At the far end of each lift on an outdoor robot the toothed belt turns back round an idler pulley, and this shaft carries it through the rail, overhung on one side. Two ball bearings of 20 × 42 × 12 mm sit in the rail, from 50 to 62 mm either side of its middle, and the outer one of the pair, away from the pulley, is free to float endways in its housing. The pulley has a 20 mm bore with a 6 mm keyway, lies from 76 to 114 mm, has to be drawn up endways against a 14 mm spacer, which stands on the nearer bearing's inner ring, and is pulled sideways by the belt with 2 kN at about 25 rpm, and with 3.8 kN at peak; the yearly need is 100.

No torque passes here, only the belt's pull on an overhung pulley. At peak 3.8 kN acts 39 mm outside the nearer bearing, so 148 N m bends the 20 mm seat at 189 MPa, reversing with every turn. At the shoulder, 6 mm further in, it is still 178 MPa, and in a sharp corner a crack would start there. So both shoulders have a 0.5 mm radius; the rings' own corners, 0.6 mm or more, clear it. Even so the corner raises the stress about 2.2 times, to some 390 MPa at peak and 207 MPa in steady work. Quenched and tempered 42CrMo4 bears about 500 MPa in endless bending: a good reserve in steady work, a slim one at peak. The nearer bearing takes 2.7 kN in steady work and 5.1 kN at peak, which is about its static rating, so peaks must stay short and rare.

The shaft is turned, 177.5 mm long. Its middle is 25 mm thick and exactly 100 mm long, so each end is a shoulder for one inner ring. Both bearing seats are ground to 20.012 mm for a light press fit. Because the far outer ring floats, heat and tolerances do not load the bearings against each other.

Past the nearer bearing the pulley's seat is 20 mm and has a keyseat for a 28 mm key, which keeps the pulley from creeping. The shaft ends 0.5 mm inside the pulley's face, and an M6 thread there lets a screw and washer draw it up.

The part in build123d (millimetres):

```python
"""Idler shaft."""

from build123d import *

BALL_FIT = 0.012
SHOULDER_R = 0.5  # in the corners behind the inner rings, whose own are 0.6 or more
SHAFT_D = 20
KEY_W = 6
KEYS = {5: (5, 3), 6: (6, 3.5), 8: (7, 4)}  # DIN 6885, width: height, depth in the shaft
BELT_W = 30
BELT_Y = -95
PULLEY_BEARING_Y = 50
PULLEY_HUB_Y = 76
PITCH = {3: 0.5, 4: 0.7, 5: 0.8, 6: 1, 8: 1.25, 10: 1.5, 12: 1.75, 16: 2}
UP = (0, 0, 1)
OUT = (1, 0, 0)
FORE = (0, 1, 0)


def outline(points, plane=Plane.XY):
    """A sketch through corners (x, y) or (x, y, radius)."""
    if sum(a[0] * b[1] - a[1] * b[0] for a, b in zip(points, points[1:] + points[:1])) < 0:
        points = points[::-1]
    with BuildSketch(plane) as sketch:
        Polygon(*[p[:2] for p in points], align=None)
        for x, y, radius in (p for p in points if len(p) > 2):
            fillet(sketch.vertices().sort_by_distance((x, y, 0))[0], radius)
    return sketch.sketch


def section(points):
    """Half a round piece's section, corners (radius, z), to revolve about z."""
    return outline(points, Plane.XZ)


def spot(point=(0, 0, 0), z=UP, x=None):
    """A place by its origin and the directions of its z and x."""
    x = x or (FORE if abs(Vector(z).normalized().X) > 0.9 else OUT)
    return Location(Plane(point, x, z))


def blind_threads(thread, points, face, depth):
    """Tapped holes with their core drilled three pitches deeper."""
    core, bottom = (thread - PITCH[thread]) / 2, depth + 3 * PITCH[thread]
    tool = [(0, 0), (thread / 2, 0), (thread / 2, -depth), (core, -depth), (core, -bottom), (0, -bottom - 0.6 * core)]
    for place in (spot(p, face) for p in points):
        revolve(place * section(tool), Axis(place.position, face), mode=Mode.SUBTRACT)


def key_shape(shaft, middle, length, width=KEY_W):
    """The plan of a parallel key on the floor of its seat, toward +x."""
    with BuildSketch(Plane.YZ.offset(shaft / 2 - KEYS[width][1])) as key:
        with Locations((0, middle)):
            SlotOverall(length, width, rotation=90)
    return key.sketch


PULLEY_W = BELT_W + 8
PULLEY_END = PULLEY_HUB_Y + PULLEY_W - 0.5
PULLEY_KEY = (-BELT_Y, 28)
BALL_SEAT = SHAFT_D + BALL_FIT


def pulley_end():
    """A shaft's corners from its collar outward: the bearing's seat, then the pulley's."""
    r, seat, z = SHAFT_D / 2, BALL_SEAT / 2, PULLEY_BEARING_Y
    return [(12.5, z), (seat, z, SHOULDER_R), (seat, z + 12), (r, z + 13), (r, PULLEY_END - 0.8), (r - 0.8, PULLEY_END), (0, PULLEY_END)]


r, end = BALL_SEAT / 2, -PULLEY_BEARING_Y - 14
with BuildPart() as shaft:
    revolve(section([(0, end), (r - 0.8, end), (r, end + 0.8), (r, -PULLEY_BEARING_Y, SHOULDER_R), (12.5, -PULLEY_BEARING_Y), *pulley_end()]))
    extrude(key_shape(SHAFT_D, *PULLEY_KEY), 5, mode=Mode.SUBTRACT)
    blind_threads(6, [(0, 0, PULLEY_END)], UP, 14)

result = shaft.part
```
